This base carries the circuit board and output conductors of a telecom power backplane. Datum: x from the row's middle, y up from the base's underside, z forward from the rear face of the output conductors; mm.
1. Board, 2.4 thick, back face at z 88.6. Its tabs, 12.7 wide and 2 long, point down at x ±43.35, ±130.05, ±216.75. Locate it to ±0.2 in x; each tab pushes rearward with 58 N.
2. Connector lobes, 11 wide, hang to y 19.4 at z 100 to 103, 23.7 right of each tab.
3. M6 studs at x ±83, ±113, z 40; M4 earth stud at x -223.5, z 68.
4. M4 threads: y 8, z 21.5, x ±43, ±130, ±247; y 10.2, z 103, 23.7 left of each tab; floor x ±221, z 78 and x ±244, z 32.
5. Brackets: M4 clearance at x ±172.2, z 27.5; lugs 7 x 1.6 at x -193 and 160, z 51.2.
6. Cable ties at x ±68, ±98, z 55.5.
7. Width 530 at most; 2,000 a year.
8. Floor openings: access holes, 20 across, under the busbar joints at x ±83, ±113, z 71; a window near each end, within x ±178 to ±216, z 50.5 to 78.

Almost everything here is a hole or a thread in a shallow sheet, so I punch and fold one piece of DC01 steel and zinc plate it. M6 clinch studs set the thickness at 1.6 mm.

The floor is 515 mm long, with a 21.3 mm flange in front and a 14 mm one behind. The rear flange is split into a middle and two ears, which carry the rear threads. Six notches, 6.3 mm deep, leave 4.4 mm under the connector lobes.

The board's tabs stand in slots 2.8 mm wide, with the board's back against the rear edge. Between the broken edges, 58 N on 12.7 x 1.2 mm is only 3.8 MPa. Five slots are 18 mm long; the third is 13.1, which sets the row to ±0.2 mm.

Threads are extruded collars, 2.9 mm deep. Between the broken rims, 2.5 mm is left, or 3.6 turns of M4. Four bridges lanced 3 mm up take the cable ties. Stud holes keep sharp edges; most other cut edges are broken by 0.2 mm.

The part in CadQuery (millimetres):

```python
"""Tray."""

import cadquery as cq

PITCH = 86.7
SLOT_X = [(i - 2.5) * PITCH for i in range(6)]
SIDES = (-1, 1)
SHEET, BEND_R, RELIEF, CORNER = 1.6, 1.6, 1.6, 2   # the least sheet for M6 clinch studs
KNEE = SHEET + BEND_R
EDGE_BREAK = 0.2                            # brushed off most cut edges of the tray, which is too long to tumble
THREAD, COLLAR_H, SCREW_HOLE = 4, 1.3, 4.5
TRAY_L, FRONT, REAR = 515, 103, 21.5
FRONT_H, REAR_H = 21.3, 14
NOTCH_TOP = 26
NOTCH_DEPTH = 6.3
NOTCH_X = [x + 25.4 for x in SLOT_X]
FRONT_HOLES = [(x - 23.7, 10.2) for x in SLOT_X]
REAR_HALF, EAR_X, EAR_SLOPE = 142, 231, REAR_H - KNEE
REAR_HOLE_Y = 8
EAR_HOLES = [(s * 247, REAR_HOLE_Y) for s in SIDES]
PLATE_SCREWS = [(s * x, REAR_HOLE_Y) for x in (130, 43) for s in SIDES]
FLOOR_COLLARS = [(s * x, z) for s in SIDES for x, z in ((221, 78), (244, 32))]
EARTH_AT = (-223.5, 68)                     # a stud for the earth lead and nothing else
WINDOW = [(178, 57), (197, 57), (202, 50.5), (216, 50.5), (216, 74), (212, 78), (178, 78)]
BOARD_SLOT, BRACKET_SLOT, ACCESS_D = (18, 2.8), (8, 2), 20
PILOT_X, PILOT_SLOT = SLOT_X[2], (13.1, 2.8)   # one close slot sets the board along the row
BRIDGE, BRIDGE_X, BRIDGE_Z = (18, 4.6, 3), (98, 68), 55.5   # lanced up for the mains wires' ties
RELIEF_DEPTH = KNEE + 1
BRACKET_W = 40
BRACKET_X = 176.5
WEB_Z = 52
LUG_W = 7
STRIP_OFFSET, FLANGE_HOLE = 4.3, 24.5
BOARD_Z = 91
BOARD_T = 2.4
BOARD_BACK = BOARD_Z - BOARD_T
OUT_X = 98
JOINT_SPAN = 30
JOINT_Z = 71
POST_Z = 40
STUD_D = 6
JOINT_X = [[s * OUT_X + k * JOINT_SPAN / 2 for k in SIDES] for s in SIDES]
UP = cq.Location((0, 0, 0), (1, 0, 0), -90)
BACK = cq.Location((0, 0, 0), (0, 1, 0), 180)


def turned(profile):
    """Solid of revolution about z from (radius, z) points."""
    return cq.Workplane("XZ").polyline(profile).close().revolve(360, (0, 0, 0), (0, 1, 0))


def cut_corner(x, y, dx, dy):
    """The triangle that a chamfer takes off the corner at x, y."""
    return [(x, y), (x + dx, y), (x, y + dy)]


def draw(plane, outlines):
    """Draw each list of points on the workplane as a closed outline."""
    for points in outlines:
        plane = plane.polyline(points).close()
    return plane


def cut_edges(sheet):
    """Where a cut meets one of the sheet's two skins, whose faces are wider than it is thick."""
    skins = [face for face in sheet.faces().vals()
             if 2 * face.Area() > SHEET * sum(edge.Length() for edge in face.Edges())]
    rims = [edge for face in skins for edge in face.Edges()]
    return [edge for edge in rims if sum(edge.isSame(other) for other in rims) == 1]


def brushed_collar():
    """An extruded collar and its tapped hole, with their rims broken."""
    outer, r, top = (THREAD + SHEET) / 2, THREAD / 2, SHEET + COLLAR_H
    return (turned([(0, 0), (outer, 0), (outer, top - EDGE_BREAK), (outer - EDGE_BREAK, top), (0, top)]),
            turned([(0, 0), (r + EDGE_BREAK, 0), (r, EDGE_BREAK), (r, top - EDGE_BREAK), (r + EDGE_BREAK, top), (0, top)]))


def placed(tool, places):
    """Copies of a tool at the given locations."""
    return cq.Workplane(obj=cq.Compound.makeCompound([tool.val().moved(place) for place in places]))


BRACKET_SCREWS = [(s * (BRACKET_X - STRIP_OFFSET), WEB_Z - FLANGE_HOLE) for s in SIDES]
BRACKET_SLOTS = [(s * BRACKET_X - (BRACKET_W - LUG_W) / 2, WEB_Z - SHEET / 2) for s in SIDES]
TAB_Z = BOARD_BACK + BOARD_SLOT[1] / 2      # the board's tabs bear on the slots' rear edges
BOARD_SLOTS = [(x, TAB_Z) for x in SLOT_X if x != PILOT_X]
BRIDGES = [(s * x, BRIDGE_Z) for s in SIDES for x in BRIDGE_X]
STUDS, ACCESS_HOLES = ([(x, z) for pair in JOINT_X for x in pair] for z in (POST_Z, JOINT_Z))

half = TRAY_L / 2
collar, tapped_hole = brushed_collar()

# sheet folded square, drawn along its outer line and back along the inner one
tray = (
    cq.Workplane("YZ", origin=(-half, 0, 0))
    .moveTo(FRONT_H, FRONT)
    .lineTo(KNEE, FRONT)
    .tangentArcPoint((-KNEE, -KNEE))
    .lineTo(0, REAR + KNEE)
    .tangentArcPoint((KNEE, -KNEE))
    .lineTo(REAR_H, REAR)
    .lineTo(REAR_H, REAR + SHEET)
    .lineTo(KNEE, REAR + SHEET)
    .tangentArcPoint((-BEND_R, BEND_R))
    .lineTo(SHEET, FRONT - KNEE)
    .tangentArcPoint((BEND_R, BEND_R))
    .lineTo(FRONT_H, FRONT - SHEET)
    .close()
    .extrude(TRAY_L)
)

# front flange: a notch under each connector's lobe
notches = (
    cq.Sketch()
    .push([(x, FRONT_H - NOTCH_DEPTH / 2) for x in NOTCH_X])
    .trapezoid(NOTCH_TOP, NOTCH_DEPTH, 45, angle=180)
)
tray = tray.cut(cq.Workplane("XY", origin=(0, 0, FRONT)).placeSketch(notches).extrude(-SHEET))
front_corners = [cut_corner(s * half, FRONT_H, -s * CORNER, -CORNER) for s in SIDES]
tray = tray.cut(draw(cq.Workplane("XY", origin=(0, 0, FRONT)), front_corners).extrude(-SHEET))

# rear: a middle flange and two ears, with the floor running out between them
gaps = cq.Workplane("XY", origin=(0, 0, REAR)).pushPoints([(s * (REAR_HALF + EAR_X) / 2, 0) for s in SIDES])
corner = (True, False, False)
tray = (
    tray
    .cut(gaps.box(EAR_X - REAR_HALF, REAR_H, RELIEF_DEPTH, centered=corner))
    .union(gaps.box(EAR_X - REAR_HALF - 2 * RELIEF, SHEET, RELIEF_DEPTH, centered=corner))
)
rear_corners = [cut_corner(s * x, REAR_H, -s * CORNER, -CORNER) for s in SIDES for x in (half, REAR_HALF)]
rear_corners += [cut_corner(s * EAR_X, REAR_H, s * EAR_SLOPE, -EAR_SLOPE) for s in SIDES]
tray = tray.cut(draw(cq.Workplane("XY", origin=(0, 0, REAR)), rear_corners).extrude(SHEET))

# floor openings
tray = tray.cut(
    draw(cq.Workplane("XZ"), [[(s * x, z) for x, z in WINDOW] for s in SIDES])
    .pushPoints(BOARD_SLOTS).rect(*BOARD_SLOT)
    .pushPoints([(PILOT_X, TAB_Z)]).rect(*PILOT_SLOT)
    .pushPoints(BRACKET_SLOTS).rect(*BRACKET_SLOT)
    .pushPoints(ACCESS_HOLES).circle(ACCESS_D / 2)
    .extrude(-SHEET)
)
tray = tray.newObject(cut_edges(tray)).chamfer(EDGE_BREAK)

# holes that studs are clinched in or toothed washers bite on keep their edges
tray = tray.cut(
    cq.Workplane("XZ")
    .pushPoints(STUDS).circle(STUD_D / 2)
    .pushPoints(BRACKET_SCREWS).circle(SCREW_HOLE / 2)
    .pushPoints([EARTH_AT]).circle(THREAD / 2)
    .extrude(-SHEET)
)

# bridges, and the broken edges of the openings under them
humps = (
    cq.Workplane("XY", origin=(0, 0, BRIDGE_Z - BRIDGE[1] / 2))
    .placeSketch(cq.Sketch().push([(x, BRIDGE[2] / 2) for x, _ in BRIDGES]).trapezoid(BRIDGE[0], BRIDGE[2], 45))
    .extrude(BRIDGE[1])
)
tray = tray.union(humps.translate((0, SHEET, 0))).cut(humps)
rim = (
    cq.Workplane("XZ")
    .rect(BRIDGE[0], BRIDGE[1] + 2 * EDGE_BREAK)
    .workplane(offset=-EDGE_BREAK)
    .rect(BRIDGE[0] - 2 * EDGE_BREAK, BRIDGE[1])
    .loft()
)
tray = tray.cut(placed(rim, [cq.Location((x, 0, z)) for x, z in BRIDGES]))

places = [cq.Location((x, y, FRONT)) * BACK for x, y in FRONT_HOLES]
places += [cq.Location((x, y, REAR)) for x, y in EAR_HOLES + PLATE_SCREWS]
places += [cq.Location((x, 0, z)) * UP for x, z in FLOOR_COLLARS]
tray = tray.union(placed(collar, places)).cut(placed(tapped_hole, places))

result = tray
```
